- Needed: 400,000 a year, two per timer relay, each carrying supply current from a wire clamp to the main board. 1.5 W at 10.8 V is 0.14 A.
- Datum, in mm: the clamp screw's axis, at mid-thickness of the housing's slot. X points to the next terminal, Y to the screw head, Z away from the wire entry.
- Clamp: an M3 screw tip presses one face with 930 N, the wire the other. The cage round them is 3.6 wide inside, Z -3 to 3.
- Housing: slot 2.5 × 1, Z 3.2 to 5.2, entered from +Z. The pocket beyond ends at Z -4.25. A fence stands at X 2.35.
- Board: X -0.4 to 0.6, cut away below Z 11.6 for Y within ±5.2. Hole 2.2 across at Y 7.5, Z 10.6; 1.85 free behind.
- Other terminal: mirrored in Z, hole at Y -7.5.
- Ambient: -20 to +60 °C.

The bar is blanked from 1 mm brass, bent once and tinned for soldering. Brass conducts well and stands the screw: a 3 mm tip overhangs the 2.5 mm bar a little and meets it over 6.5 mm², so 930 N is about 143 MPa.

The tongue is 2.5 mm wide and runs through the whole cage, stopping 0.15 mm short of the pocket's end. Barbs bite 0.2 mm into each side of the slot. They taper towards the tip, so the bar pushes in easily and resists coming out.

Outside the housing the bar turns 90° towards the hole, at an inside radius of one thickness. Straight on, the leg would run into the board's edge. It therefore steps sideways before Y 5.2 and continues 1.5 mm wide, between the board's face and the fence. That section carries only 0.14 / 1.5 = 0.1 A/mm².

The solder tail is cut in the plane of the leg, so it needs no second bend. The leg's edge rests on the board and leaves 1.2 mm of tail showing behind. Turned over, the same piece fits the other terminal.

The part in build123d (millimetres):

```python
"""Short bar. The axes run as in the brief, but the origin is at mid-thickness of the leg, at Z 10.6 from the brief's datum."""

from build123d import *

POLE = 5.5
SCREW_Z = 7.2
CAGE_L = 6
CAGE_T = 0.6
CAGE_R = 0.5
BAR_W = 2.5
BAR_T = 1
BAR_R = 1
BAR_BITE = 0.2
LEG_Z = 17.8
JOG = 2.8
TAIL_W = 1.5
TAIL_L = 2.2
SHORT_BAR = (-POLE, 7.5)
POCKET_LO, POCKET_HI = SCREW_Z - CAGE_L / 2 - 0.2, SCREW_Z + CAGE_L / 2 + 0.2
GROOVE_Z = POCKET_LO - CAGE_R - CAGE_T
BOARD_X = -4.9


def both_sides(half):
    return half + [(-u, v) for u, v in reversed(half)]


def outline(points, inset=0, radius=0):
    with BuildSketch() as sketch:
        Polygon(*points, align=None)
        if inset:
            offset(amount=-inset, kind=Kind.INTERSECTION)
        if radius:
            fillet(sketch.vertices(), radius)
    return sketch.sketch


def prism(plane, shape, start, end, taper=0, radius=0):
    """A sketch or a list of corners, extruded between two levels of a plane; taper narrows it toward the end, radius rounds that end."""
    with BuildPart() as part:
        with BuildSketch(plane.offset(start)):
            add(outline(shape) if isinstance(shape, list) else shape)
        extrude(amount=end - start, dir=plane.z_dir)
        if taper:
            walls = part.faces().filter_by(plane, reverse=True)
            draft(walls, plane.offset(start), taper if end > start else -taper)
        if radius:
            fillet(part.faces().filter_by(plane).sort_by(Axis(plane.origin, plane.z_dir * (end - start)))[-1].edges(), radius)
    return part.part


def bar_leg(pole, reach):
    """The corners of a bar's leg, from the bend round the solder tail and back."""
    half, bend, board, far = BAR_W / 2, BAR_R + BAR_T / 2, BOARD_X - pole, abs(reach)
    tail = [(board, far + half), (board, far + TAIL_W / 2), (board - TAIL_L, far + TAIL_W / 2),
            (board - TAIL_L, far - TAIL_W / 2), (board, far - TAIL_W / 2)]
    if board > -half:  # the pole lies in the board's plane, so the leg first climbs onto it
        leg = [(half, bend), (half, JOG - 0.6), (board + TAIL_W, JOG + 0.3), (board + TAIL_W, far + half), *tail,
               (board, JOG + board + half), (-half, JOG), (-half, bend)]
    else:
        leg = [(half, bend), (half, far + half), *tail, (board, far - half), (-half, far - half), (-half, bend)]
    return [(x, y * reach / far) for x, y in leg]


def bar_tongue():
    """The corners of the tongue; its barbs bite into the sides of the housing's slot."""
    half, barb = BAR_W / 2, POCKET_HI - LEG_Z
    return both_sides([(half, -BAR_R - BAR_T / 2), (half, barb + 1.2), (half + BAR_BITE, barb + 1.2), (half, barb), (half, GROOVE_Z + 0.2 - LEG_Z)])


def bar(pole, reach):
    bend, way = BAR_R + BAR_T / 2, 1 if reach > 0 else -1
    with BuildPart() as part:
        with BuildSketch(Plane.XY.offset(-bend)):
            Rectangle(BAR_W, BAR_T)
        revolve(axis=Axis((0, way * bend, -bend), (-way, 0, 0)), revolution_arc=90)
        add(prism(Plane.XY, bar_leg(pole, reach), -BAR_T / 2, BAR_T / 2))
        add(prism(Plane.XZ, bar_tongue(), -BAR_T / 2, BAR_T / 2))
    return part.part


result = bar(*SHORT_BAR)
```
